The piece that joins a mopping robot's body to its swivelling wheel turret, and houses the lower half of its drive. Origin on the turret's axis, heights from the floor, mm.
- It closes a well in the chassis, 115 across outside, at 36.9; four 2.6 screws on radius 63.5 at 45°.
- Turret neck: runs in a flanged bush, 12 outside, whose flange seats at 29.8.
- Tyres: tops at 35, between radii 27 and 47, sweeping all round.
- Motor: 24.2 wide, 18.3 high, 30.8 long, with 8 mm end bosses; axis along X at y = -17.2, height 51.4, front at x = -17.3. It stands on foam. Two terminals at its back, 8 either side of the axis; their lead, two 1.2 wires one above the other, is gripped at (-28, -46), height 49.
- Gear pins, 2 x 20, from height 35, at (10.6, -10.6) and (-0.8, -17.2). Their gears rest at 39.25 and 39.7, and are 20 and 20.9 across. A third, 23.6 across, turns on the turret's axis, with its teeth from 40 to 43.
- The second gear's rim, underside 46.8, is pushed down by the motor's pinion and must not rock.
- A lid meets it at 51.4, with three screws.
- Loads: 6 N on the neck; a hand's 100 N from above.
- Splashes from below; 100,000 a year.

I make cap, bearing seat and gear housing one ABS moulding, so that the neck, pins and motor keep their places without adjustment.

The cap is a disc 1.8 mm thick with a lip that hangs 3 mm down round the well, so splashes from below can't spray out through the joint. Its centre drops to a seat for the bush, stiffened by eight gussets. Above, seven radial ribs, 10 mm high, carry the body's weight from the rim in to the walls of the gear room, which stand round the neck.

The bush's seat has to take all of a hand's 100 N, since nothing else bears until the body has sunk 1.2 mm on the turret. Its face, between radii 6.37 and 7.97, is 72 mm², so it bears 1.4 MPa, which is little for ABS. Two rings below, at radii 30 and 44, end at 36.2, which is 1.2 mm over the tyres. They are for a heavier load, such as a foot: when the body sinks that far, they land on the tyres and the rest of the load bypasses the seat.

Two 4.8 mm posts hold the pins in blind holes, 0.03 mm tight. A small rib stands 0.1 mm under the second gear's rim, below the motor's pinion, and keeps that gear in mesh. The motor's bay is 24.7 mm wide, and half-round notches seat its end bosses. Everything draws up or down, without slides.

CAD program (FreeCAD, mm):

```python
"""Gearbox base."""

import math
import FreeCAD as App
import Part
from FreeCAD import Vector

WALL, THIN = 2, 1.5
DRAFT = 0.6
BOSS_D, PILOT_D, CLEAR_D = 5.5, 2.1, 2.9
FLOOR_Z = 16
WELL_OUT = 57.9
WELL_TOP = 36.9
WELL_DRAFT = 1
TURRET_TOP = 28.3
WHEEL_D = 35
LIGHT_PRESS = 0.03
WASHER_T = 0.5
NECK_BUSH = (10, 12, 10, 18, 1)
BUSH_Z = TURRET_TOP + WASHER_T + NECK_BUSH[4]
CROWN_MODULE = 0.5
SPUR_MODULE = 0.6
SHIFT = 0.3
MOTOR_TEETH = 10
PINION_TEETH = 12
MIDDLE_TEETH = 32
OUTPUT_TEETH = 38
CROWN_FACE = (8.8, 10.3)
CROWN_DISC = 1.3
GEAR_W = 3
GEAR_GAP = 0.4
OUTPUT_Z = 40
END_PLAY = 0.15
MIDDLE_Z = OUTPUT_Z + GEAR_W + GEAR_GAP
CROWN_Z = MIDDLE_Z + GEAR_W + GEAR_GAP
CROWN_HUB, STEADY_GAP = (39.7, 52), 0.1
MIDDLE_ANGLE, CROWN_ANGLE = -45, 210
PIN_D = 2
PIN_Z = 35


def polar(r, angle, centre=(0, 0)):
    return centre[0] + r * math.cos(math.radians(angle)), centre[1] + r * math.sin(math.radians(angle))


def crown_depth(module, pinion_teeth):
    """From a pinion's axis to the roots of the crown gear that it drives."""
    return module * (pinion_teeth / 2 + SHIFT + 1.25)


def lean(height, draft=DRAFT):
    return abs(height) * math.tan(math.radians(draft))


MIDDLE_AT = polar(SPUR_MODULE * (PINION_TEETH + OUTPUT_TEETH) / 2, MIDDLE_ANGLE)
CROWN_AT = polar(SPUR_MODULE * (PINION_TEETH + MIDDLE_TEETH) / 2, CROWN_ANGLE, MIDDLE_AT)
MOTOR_L = 30.8
MOTOR_TAB_Y = 8
MOTOR_BOSS = 8
MOTOR_X, MOTOR_Y, MOTOR_Z = CROWN_AT[0] - 16.5, CROWN_AT[1], CROWN_Z + CROWN_DISC + crown_depth(CROWN_MODULE, MOTOR_TEETH)
CAP_T, CAP_R, CAP_LIP, CAP_RIB_H = 1.8, 59.3, 3, 10
CAP_Z = WELL_TOP + CAP_T
CAP_ANGLES, CAP_SCREW_R = (45, 135, 225, 315), 63.5
STOP_RINGS, STOP_GAP, GUSSET_R, GUSSET_Z = (30, 44), 1.2, 25, 32
GEAR_ROOM = (MOTOR_X + 1.7, 22, -30, 13)  # x from, x to, y from, y to
MOTOR_ROOM = (MOTOR_X - MOTOR_L - 0.2, MOTOR_X + 0.15, MOTOR_Y - 12.35, MOTOR_Y + 12.35)
LID_SCREWS = [(-34, MOTOR_ROOM[2] - 6, 90), (-34, MOTOR_ROOM[3] + 6, 270), (GEAR_ROOM[1] + 6, -8, 180)]  # and the way to the wall
LEAD_PINS = {"charge": (0, 3), "cell": (0, 1, 2), "motor": (0, 1), "mist": (0, 4)}
WIRE_D, WIRE_SLOT = 1.2, 1.05
WIRE_CLIPS = {"charge": (-100, -40, 26, 25), "cell": (-66, -60, 26, 50), "mist": (86, -42, 59.6, -55), "motor": (-28, -46, 49, 75)}  # x, y, z, turn


def patch(at, z, length, width, radius=0, turn=0):
    """The outline of a rectangle at height z, with round corners if it has a radius."""
    x, y = length / 2 - radius, width / 2 - radius
    centres = [(x, y), (-x, y), (-x, -y), (x, -y)]
    if radius:
        arcs = [[Vector(*polar(radius, 90 * i + a, c), 0) for a in (0, 45, 90)] for i, c in enumerate(centres)]
        edges = []
        for i, points in enumerate(arcs):
            edges.append(Part.Arc(*points).toShape())
            edges.append(Part.LineSegment(points[2], arcs[(i + 1) % 4][0]).toShape())
        outline = Part.Wire(edges)
    else:
        outline = Part.makePolygon([Vector(*c, 0) for c in centres + centres[:1]])
    outline.Placement = App.Placement(Vector(*at, z), App.Rotation(Vector(0, 0, 1), turn))
    return outline


def draw(at, length, width, z0, z1, radius=0, turn=0):
    """Stands the outline at z0 and draws it to z1, narrowing by the draft."""
    inset = lean(z1 - z0)
    root = patch(at, z0, length, width, radius, turn)
    crest = patch(at, z1, length - 2 * inset, width - 2 * inset, radius - inset if radius else 0, turn)
    return Part.makeLoft([root, crest], True, True)


def room(limits, z0, z1, grow=0, radius=0):
    x0, x1, y0, y1 = limits
    return draw(((x0 + x1) / 2, (y0 + y1) / 2), x1 - x0 + 2 * grow, y1 - y0 + 2 * grow, z0, z1, radius)


def rib(at, length, thick, z0, z1, turn=0):
    """A rib from its root at z0 to its crest at z1, where it has the sizes given."""
    return draw(at, length + 2 * lean(z1 - z0), thick + 2 * lean(z1 - z0), z0, z1, turn=turn)


def post(at, d, z0, z1, draft=DRAFT):
    """A round boss or cored hole from z0 to z1, where it is d across."""
    start, way = Vector(*at, z0), Vector(0, 0, math.copysign(1, z1 - z0))
    if draft:
        return Part.makeCone(d / 2 + lean(z1 - z0, draft), d / 2, abs(z1 - z0), start, way)
    return Part.makeCylinder(d / 2, abs(z1 - z0), start, way)


def bore(at, d, z0, z1, lead=0.0):
    """A straight hole from its mouth at z0, with a lead-in."""
    tools = [post(at, d, z0, z1, 0)]
    if lead:
        tools.append(post(at, d, z0, z0 + math.copysign(lead, z1 - z0), 45))
    return tools


def screw_boss(at, z0, z1, depth):
    """The boss, and the tools that cut its pilot hole."""
    way = math.copysign(1, z1 - z0)
    pilot = post(at, PILOT_D - 2 * lean(depth), z1, z1 - way * depth)
    mouth = post(at, PILOT_D - 0.1, z1, z1 - way * 0.35, 45)
    return post(at, BOSS_D, z0, z1), [pilot, mouth]


def turned(profile):
    """Revolves (radius, z) corners about Z."""
    points = [Vector(r, 0, z) for r, z in profile]
    section = Part.Face(Part.makePolygon(points + points[:1]))
    return section.revolve(Vector(0, 0, 0), Vector(0, 0, 1), 360)


def rod(start, way, d, length):
    return Part.makeCylinder(d / 2, length, Vector(*start), Vector(*way))


def wire_clip(name, z0):
    """A rib whose slot pinches the wires of one lead, one above the other."""
    x, y, z, turn = WIRE_CLIPS[name]
    half = len(LEAD_PINS[name]) * (WIRE_D + 0.15) / 2
    clip = rib((x, y), 7, 1.2, z0, z + half + 1.5, turn)
    return clip.cut(rib((x, y), WIRE_SLOT, 4, z + half + 1.5, z - half - 0.2, turn))


def well_outside(z):
    return WELL_OUT + math.copysign(lean(z - FLOOR_Z, WELL_DRAFT), FLOOR_Z - z)


def motor_notches():
    """Seats for the motor's two bosses and gaps for its terminals, half in the base and half in the lid."""
    notches = [rod((MOTOR_ROOM[0] - 3, MOTOR_Y, MOTOR_Z), (1, 0, 0), MOTOR_BOSS + 0.1, MOTOR_L + 6)]
    for side in (-1, 1):
        notches.append(rod((MOTOR_ROOM[0] - 3, MOTOR_Y + side * MOTOR_TAB_Y, MOTOR_Z), (1, 0, 0), 4, 4))
    return notches


spread = lean(MOTOR_Z - CAP_Z)

# cap of the well, with a splash lip and the seat of the neck's bush
seat = NECK_BUSH[1] / 2 - LIGHT_PRESS
cap = turned([(seat + 0.4, BUSH_Z), (seat + WALL, BUSH_Z), (seat + WALL + 0.1, WELL_TOP), (well_outside(WELL_TOP) + 0.2, WELL_TOP), (WELL_OUT + 0.1, WELL_TOP - CAP_LIP),
              (CAP_R - 0.1, WELL_TOP - CAP_LIP), (CAP_R, WELL_TOP), (CAP_R - 0.05, CAP_Z), (seat, CAP_Z), (seat, BUSH_Z + 0.4)])
parts, holes = [], []
for angle in range(45, 405, 45):  # gussets round the seat
    parts.append(rib(polar((GUSSET_R + seat + 1) / 2, angle - 22.5), GUSSET_R - seat - 1, 1.2, WELL_TOP, GUSSET_Z, angle - 22.5))
for r in STOP_RINGS:  # under a foot these land on the tyres, and the load passes by neck, deck and axle
    parts.append(turned([(r - 1, WELL_TOP), (r + 1, WELL_TOP), (r + 0.7, WHEEL_D + STOP_GAP), (r - 0.7, WHEEL_D + STOP_GAP)]))
for angle in CAP_ANGLES:
    parts.append(draw(polar(CAP_SCREW_R - 3, angle), 14, 8, WELL_TOP, CAP_Z, 3.9, angle))
    holes += bore(polar(CAP_SCREW_R, angle), CLEAR_D, CAP_Z, WELL_TOP)

wall_parts, wall_cuts = [], []
for angle in (0, 90, 270, *CAP_ANGLES):  # ribs carry the body's weight from the rim to the neck
    wall_parts.append(rib(polar((CAP_R + 10) / 2 - 0.3, angle), CAP_R - 10.4, 1.1, CAP_Z, CAP_Z + CAP_RIB_H, angle))
wall_parts.append(wire_clip("motor", CAP_Z))
wall_parts.append(room(GEAR_ROOM, CAP_Z, MOTOR_Z, THIN + spread, 3.5))
wall_parts.append(room(MOTOR_ROOM, CAP_Z, MOTOR_Z, THIN + spread, 2))
for x, y, way in LID_SCREWS:
    wall_parts.append(rib(polar(3.2, way, (x, y)), 3.6, 1.1, CAP_Z, MOTOR_Z - 1, way))
    boss, pilot = screw_boss((x, y), CAP_Z, MOTOR_Z, MOTOR_Z - CAP_Z - 0.5)
    wall_parts.append(boss)
    wall_cuts += pilot
wall_cuts.append(room(GEAR_ROOM, MOTOR_Z, CAP_Z, 0, 2))
wall_cuts.append(room(MOTOR_ROOM, MOTOR_Z, CAP_Z, 0, 0.5))
wall_cuts += motor_notches()
walls = wall_parts[0].multiFuse(wall_parts[1:]).removeSplitter()
for tool in wall_cuts:
    walls = walls.cut(tool)

for at, top in ((MIDDLE_AT, OUTPUT_Z - 0.6 - END_PLAY), (CROWN_AT, CROWN_HUB[0])):
    parts.append(post(at, 4.8, CAP_Z, top))
    parts.append(post(at, 4.8, WELL_TOP, PIN_Z - 1.2))
    holes += bore(at, PIN_D - LIGHT_PRESS, top, PIN_Z, 0.2)
parts.append(rib((CROWN_AT[0] - CROWN_FACE[0], MOTOR_Y), 1.3, 4, CAP_Z, CROWN_Z - STEADY_GAP))  # steady under the crown gear's rim

base = cap.multiFuse(parts).removeSplitter().fuse(walls)
for tool in holes:
    base = base.cut(tool)

result = base.removeSplitter()
Part.show(result)
```
